Cargo deck for a robot, 40 a year. Datum: middle of its underside; front is -x; mm.

It carries 1335 N spread out, and people step on it. Outline at most 1300 x 1200. Side rails run round it, with the corners cut 82 x 82.

**Below:** M6 into bearers at x ±214 and ±494, y ±350 and ±450; their shelves leave 350 open between the middle pair. Coolers, M6, at (±150, ±446). Tyre tops 79 down.

**Lift-out hatches:** they fill x ±506, y ±319, corner radius 11, on the same bearers.

**M8 threads wanted**
- rails: x 0, ±200, ±452 at y ±562; x ±601 at y ±373, ±475
- cargo: x ±100, ±300, ±400 at y ±400
- mast rests: (-225, ±542)
- cable guards: (-440, ±365), (-440, ±495), (-560, ±306)

**Also:** 22 mm plugs at (-560, ±354); strap loops, M4, at (±606, ±22).

The deck is a wide frame round a large opening, so its edges must give the stiffness. I fold all four down as a skirt, 55 deep from the top. It ends 27 mm above the tyres.

5052-H32, 3 mm, is laser cut and bent; it is light, bends without cracking and stands the weather. The deck is 1264 x 1186. The cut corners stay open, so no bend meets another there.

The opening is 1014 x 640, 1 mm clear of the hatches all round.

3 mm is too thin for an M8 thread. The 38 points get 11 mm holes for rivet nuts, set from above. Bearer and cooler screws pass through 7 mm holes, and the strap loops get pressed nuts.

The weak place is the free edge beside the opening, where 350 mm lie between the middle shelves. I expect it to come near yield under a person on one foot, so it needs a test.

The part in build123d (millimetres):

```python
"""Deck. The origin is in the middle of its underside."""

import math
from build123d import *

CLINCH_HOLE = {4: 5.4, 6: 8.7}
RIVET_NUT_D = 11
SHEET, SHEET_R = 3, 4
SIDES = ENDS = (-1, 1)
BEARER_X = (240, 520)
DECK_SCREW_IN = 26
DECK_SCREW_Y = (-450, -350, -130, 130, 350, 450)
DECK_X = 632
DECK_Y = 593
SKIRT = 55
CORNER = 82
SKIRT_CLIP = 11
HATCH_END = 507
HATCH_Y = 320
HATCH_R = 12
PAYLOAD_NUTS = [(e * x, s * 400) for e in ENDS for x in (100, 300, 400) for s in SIDES]  # 100 mm grid
LOOP_X, LOOP_PITCH = 606, 44
RAIL_T = 4
RAIL_R = 8
TAB_HOLE = 19
RAIL_SCREWS = (-452, -200, 0, 200, 452)
GUARD_SCREWS = (373, 475)
REST_X, REST_Y = -225, 542
SHIELD_X = (-585, -462)
SHIELD_Y = (328, 527)
SHIELD_TAB = 50
SHIELD_SCREW_OUT, SHIELD_SCREW_Y = 22, (365, 495)
SOCKET_NECK = 22
DECK_PLUG = (-560, 354)
SINK_BASE = 12
SINK_Y = 440
SINK_SCREW = 150


def setback(angle, t=SHEET, r=SHEET_R):
    """From the outer corner of a bend back to where its radius starts."""
    return (r + t) * math.tan(math.radians(angle) / 2)


def bend(panel, at, heading, spans, angle, t=SHEET, r=SHEET_R):
    """Adds a bend to the sheet that stands on panel, along the line through at, and gives the plane of the flange that follows on its left. A positive angle folds up."""
    root = Plane(panel.from_local_coords(at), x_dir=panel.x_dir.rotate(Axis((0, 0, 0), panel.z_dir), heading), z_dir=panel.z_dir)
    axis = Axis(root.from_local_coords((0, 0, t + r if angle > 0 else -r)), root.x_dir * math.copysign(1, angle))
    for a, b in spans:
        edge = Face(Wire.make_polygon([root.from_local_coords(p) for p in ((a, 0, 0), (b, 0, 0), (b, 0, t), (a, 0, t))]))
        revolve(edge, axis, abs(angle))
    turn = Axis((0, 0, 0), axis.direction)
    return Plane(axis.position + (root.origin - axis.position).rotate(turn, abs(angle)), x_dir=root.x_dir, z_dir=root.z_dir.rotate(turn, abs(angle)))


def outline(corners, mode=Mode.ADD):
    """A polygon in the open sketch; a third number rounds that corner."""
    face = Face(Wire.make_polygon([c[:2] for c in corners]))
    for c in corners:
        if len(c) > 2 and c[2]:
            face = face.fillet_2d(c[2], [face.vertices().sort_by_distance(c[:2])[0]])
    add(face if face.normal_at().Z > 0 else -face, mode=mode)


def holes(points, d):
    with Locations(*points):
        Circle(d / 2, mode=Mode.SUBTRACT)


B90 = setback(90)
SIDE_HALF, END_HALF = DECK_X - CORNER, DECK_Y - CORNER
RAIL_BACK = setback(90, RAIL_T, RAIL_R)
TAB_IN = RAIL_BACK + TAB_HOLE
RAIL_BOLTS = [(x, s * (DECK_Y - TAB_IN)) for s in SIDES for x in RAIL_SCREWS] + [(e * (DECK_X - TAB_IN), s * y) for e in ENDS for s in SIDES for y in GUARD_SCREWS]
DECK_SCREWS = [(e * (x - DECK_SCREW_IN), y) for e in ENDS for x in BEARER_X for y in DECK_SCREW_Y]
LOOP_SCREWS = [(e * LOOP_X, s * LOOP_PITCH / 2) for e in ENDS for s in SIDES]
RESTS = [(REST_X, s * REST_Y) for s in SIDES]
SHIELD_SPOTS = [(SHIELD_X[1] + SHIELD_SCREW_OUT, y) for y in SHIELD_SCREW_Y] + [(SHIELD_X[0] + SHIELD_TAB / 2, SHIELD_Y[0] - SHIELD_SCREW_OUT)]
SHIELD_SCREWS = [(x, s * y) for s in SIDES for x, y in SHIELD_SPOTS]
SINK_SCREWS = [(e * SINK_SCREW, s * (SINK_Y + SINK_BASE / 2)) for s in SIDES for e in ENDS]
DECK_NUTS = RAIL_BOLTS + PAYLOAD_NUTS + RESTS + SHIELD_SCREWS

x, y = DECK_X - B90, DECK_Y - B90
with BuildPart() as deck:
    with BuildSketch():
        quarter = [(x, END_HALF), (x - 3, END_HALF), (SIDE_HALF, y - 3), (SIDE_HALF, y)]
        outline(quarter + [(-u, v) for u, v in quarter[::-1]] + [(-u, -v) for u, v in quarter] + [(u, -v) for u, v in quarter[::-1]])
        RectangleRounded(2 * HATCH_END, 2 * HATCH_Y, HATCH_R, mode=Mode.SUBTRACT)
        holes(DECK_NUTS, RIVET_NUT_D)
        holes([(x, y) for x, y in DECK_SCREWS if abs(y) > HATCH_Y], 7)
        holes(SINK_SCREWS, 7)
        holes(LOOP_SCREWS, CLINCH_HOLE[4])
        holes([(DECK_PLUG[0], s * DECK_PLUG[1]) for s in SIDES], SOCKET_NECK + 0.5)
    extrude(amount=SHEET)
    for at, heading, half in (((0, y), 0, SIDE_HALF), ((0, -y), 180, SIDE_HALF), ((x, 0), -90, END_HALF), ((-x, 0), 90, END_HALF)):
        skirt = bend(Plane.XY, at, heading, [(-half, half)], -90)
        deep, clip = SKIRT - B90, SKIRT_CLIP if half == SIDE_HALF else SKIRT_CLIP / 2
        with BuildSketch(skirt):
            outline([(-half, 0), (half, 0), (half, deep - SKIRT_CLIP), (half - clip, deep), (clip - half, deep), (-half, deep - SKIRT_CLIP)])
        extrude(amount=SHEET)

result = deck.part
```
